Three power leads leave a motor's housing through a 36 mm hole in its flat top and enter the terminal box above through a matching hole. Spray running between box and housing must not reach that hole. The box's underside has a round recess about it, 50 in diameter and 2.7 deep, and the box is screwed down metal to metal. A rubber bushing, 36.2 outside, is pushed down through both holes afterwards and must not snag. The surfaces are painted or as cast, at up to 110 °C. The seal has to stay in place on the housing while the box is lowered. One goes in each of 1,500 motors a year.

As-cast and painted faces need something soft that fills their unevenness, so I use closed-cell EPDM foam and not an O-ring, which would want a machined groove. A flat ring is cut from sheet with a simple die, and an adhesive face holds it to the housing until the box is down.

The recess leaves 2.7. A free height of 4 is squeezed by 1.3, about a third, while the box still seats on metal. The outside is 49, so there is 0.5 all round for placing it and for the foam to spread. The bore is 39, which clears the bushing by 1.4 all round. A bore of 37 would clear it by 0.4, but only while the ring lies central. Placed 0.5 to one side, its edge would stand 0.1 in the bushing's way, and the squeezed foam spreads inward as well, so the bushing could snag. With the ring 0.5 off, the 39 bore still leaves 0.9 for the foam to spread. The sealing width is 5.

CAD program (OpenSCAD, mm):

```openscad
// Lead seal 264.

$fn = 96;

FOAM = 4;  // the seals round both holes, free
lead_hole = 36;
lead_seal = 49;

module foam_ring(hole, outside) {
    linear_extrude(FOAM)
        difference() {
            circle(d = outside);
            circle(d = hole + 3);  // clear of the bushing, even with the ring off centre and its foam squeezed
        }
}

foam_ring(lead_hole, lead_seal);
```
